- One bracket, used at the left shoulder, right hip and right foot of a 0.58 kg robot: 1,500 a year.
- Datum: roll axis along y, at x 0, z 0; the base's outer face is at z -16.5.
- Rear: servo horn, face at y 18.1, Ø20, screws on an 11 mm circle.
- Front: bush Ø4.73 from y -18.0 to -19.2, between two collars.
- Base, hip and foot: M2 threads at x -11 and -1, y ±13.5.
- Base, shoulder: a horn centred at x -6, y 0, hub Ø6.8, same screw circle; a separate plate stiffens the base there.
- The hip block turns 60° toward +x. Before turning, its rear plate's top edge runs from (x, z) = (11.2, -6.7) to (18.2, -4.5), between y 10 and 11; its servo's case reaches z -5.9 as far as x 16.9, between y -14 and 10.
- Loads: 0.22 N m about the axis; 100 N toward the base on each side in a fall.
- Dry rooms.

The same fork has to fit a horn at one place and four screws at two others, so its web carries both patterns: a 7.0 hub hole with eight 1.8 holes round x -6, and four 2.2 holes. One shape then covers all three joints.

It is 1 mm 5052-H32, laser-cut and bent twice. The cheeks' inner faces are 36.2 apart, so the rear one lies on the horn's face, and the front one has 0.1 of play at either side along the bush. The front eye is 5.0, loose on the 4.73 bush, which takes up misalignment across the two bends. Its end has a radius of 5, and the horn's end one of 8 to surround the screws.

The web is 20 wide, from x -16 to 4. At 60° the hip block's rear plate crosses the web 2.5 to 3.6 mm beyond the axis, and its servo's case 2.1 to 2.7; both would strike it. The web is therefore cut back to x 1.5 between y -16 and 12, which leaves 0.5 to the case.

The part in build123d (millimetres):

```python
"""Yoke right."""

from functools import cache
from math import acos, cos, degrees, radians, sin, tan
from build123d import *

T, BEND_R = 1.0, 1.0
SETBACK = BEND_R + T                    # from the outer corner of a square bend to the flat
CLEAR = 2.2
BEND_HOLE = 1.6
PLAY = 0.1
SERVO_H = 24.0
POCKET = SERVO_H + 1.0
HUB_D = 6.8
HORN_FACE = 8.1
HORN_CIRCLE = 5.5
HORN_PHASE = 22.5
HORN_CLEAR = 1.8
HORN_EYE = 8.0                          # radius of a sheet's end that carries a horn
SPACER_H = 2.0
BUSH_HOLE = 5.0
PIVOT_GAP = SPACER_H + PLAY
SPAN = PIVOT_GAP + T + POCKET + HORN_FACE
CHEEK = SPAN / 2                        # middle to a cheek's inner face
CASE_FRONT = -CHEEK + PIVOT_GAP + T     # the wall under a roll servo's bottom
CASE_REAR = CASE_FRONT + POCKET         # the servo's shoulder
YOKE_H, YOKE_W, YOKE_OFFSET, YOKE_EYE, YOKE_SHOULDER = 16.5, 20.0, 6.0, 5.0, 6.5
YOKE_RELIEF = 2.5                       # in the web, for the hip block at 60 degrees
YOKE_SCREWS = [(x, y) for x in (-5.0, 5.0) for y in (-13.5, 13.5)]
Y = Vector(0, 1, 0)
Z = Vector(0, 0, 1)


def at_y(y):
    """Sketch plane (x, z) of a wall from y to y + T."""
    return Plane.XZ.offset(-y - T)


def at_z(z):
    """Sketch plane (x, y) of a wall from z to z + T."""
    return Plane.XY.offset(z)


def outline(*nodes):
    """A face, anticlockwise through corners (x, y), rounded corners (x, y, r) and round ends ((x, y), r)."""
    eyes = [(Vector(n[0]), n[1]) if isinstance(n[0], tuple) else (Vector(n[:2]), 0) for n in nodes]
    sides, arcs = [], []
    for (a, ra), (b, rb) in zip(eyes, eyes[1:] + eyes[:1]):
        out = (b - a).normalized().rotate(Axis.Z, -degrees(acos((ra - rb) / (b - a).length)))
        sides.append([a + out * ra, b + out * rb])
    ways = [(b - a).normalized() for a, b in sides]
    for k, node in enumerate(nodes):
        if len(node) == 3:
            back = node[2] * tan(radians(ways[k - 1].get_angle(ways[k])) / 2)
            sides[k - 1][1] -= ways[k - 1] * back
            sides[k][0] += ways[k] * back
        if (sides[k][0] - sides[k - 1][1]).length > 1e-6:
            arcs.append(Edge.make_tangent_arc(sides[k - 1][1], ways[k - 1], sides[k][0]))
    return Face(Wire(arcs + [Edge.make_line(a, b) for a, b in sides if (b - a).length > 1e-6]))


def holes(d, *points):
    with Locations(*points):
        Circle(d / 2, mode=Mode.SUBTRACT)


def notch(x0, y0, x1, y1, r=0.0):
    add(outline(*[(x, y, r) for x, y in ((x0, y0), (x1, y0), (x1, y1), (x0, y1))]), mode=Mode.SUBTRACT)


def round_horn(angles):
    return [(HORN_CIRCLE * cos(radians(a)), HORN_CIRCLE * sin(radians(a))) for a in angles]


def horn_holes(x=0.0, y=0.0):
    """The hole for a horn's hub, and eight for its screws."""
    holes(HUB_D + 2 * PLAY, (x, y))
    holes(HORN_CLEAR, *[(x + u, y + v) for u, v in round_horn(HORN_PHASE + 45 * k for k in range(8))])


def bend(corner, a, b, *spans, marks=()):
    """A bend whose legs run from the outer corner along a and b. Spans and marks (holes or slots on the bend line) lie along its axis."""
    half, middle = radians(a.get_angle(b)) / 2, (a + b).normalized()
    along = Vector(*map(abs, a.cross(b).normalized()))
    centre = Vector(corner) + middle * (SETBACK / sin(half))
    rays = [(Vector(corner) + leg * (SETBACK / tan(half)) - centre).normalized() for leg in (a, b)]
    arcs = [Edge.make_three_point_arc(centre + rays[0] * r, centre - middle * r, centre + rays[1] * r) for r in (BEND_R, SETBACK)]
    section = Face(Wire(arcs + [Edge.make_line(centre + ray * BEND_R, centre + ray * SETBACK) for ray in rays]))
    for start, end in spans:
        extrude(Pos(along * start) * section, end - start, dir=along)
    for mark in marks:
        start, end = mark if isinstance(mark, tuple) else (mark, mark)
        inside, depth = Plane(centre + along * start - middle * 0.4, x_dir=along, z_dir=-middle), SETBACK - 0.2
        radii = [flare * BEND_HOLE / 2 for flare in (0.65, 1.25)]  # bending opens it on the outside
        if start == end:
            add(Solid.make_cone(*radii, depth, inside), mode=Mode.SUBTRACT)
        else:
            mouths = [inside.offset(z) * outline(((0, 0), r), ((end - start, 0), r)).outer_wire() for z, r in zip((0, depth), radii)]
            add(Solid.make_loft(mouths, ruled=True), mode=Mode.SUBTRACT)


@cache
def make_yoke_left():
    """Roll axis along y; bush in the front cheek, horn on the rear one."""
    x0, x1, root = YOKE_OFFSET - YOKE_W / 2, YOKE_OFFSET + YOKE_W / 2, SETBACK - YOKE_H
    with BuildPart() as part:
        with BuildSketch(at_z(-YOKE_H)):
            with Locations((YOKE_OFFSET, 0)):
                Rectangle(YOKE_W, SPAN - 2 * BEND_R)
            notch(x0 - 2, CASE_FRONT - T, x0 + YOKE_RELIEF, CASE_REAR + 2 * T, 1)
            horn_holes(YOKE_OFFSET)
            holes(CLEAR, *[(YOKE_OFFSET + x, y) for x, y in YOKE_SCREWS])
        extrude(amount=T)
        with BuildSketch(at_y(-CHEEK - T)):
            add(outline((x0, root), (x1, root), (x1, YOKE_SHOULDER - YOKE_H, 2), ((0, 0), YOKE_EYE)))
            holes(BUSH_HOLE, (0, 0))
        extrude(amount=T)
        with BuildSketch(at_y(CHEEK)):
            add(outline((x0, root), (x1, root), (x1, YOKE_SHOULDER - YOKE_H, 2), ((0, 0), HORN_EYE)))
            horn_holes()
        extrude(amount=T)
        for s in (-1, 1):
            bend((0, s * (CHEEK + T), -YOKE_H), Y * -s, Z, (x0, x1), marks=(x0 + 3, x1 - 3))
    return part.part


left = make_yoke_left()

with BuildPart() as part:
    add(left)
    mirror(about=Plane.YZ, mode=Mode.REPLACE)

result = part.part
```
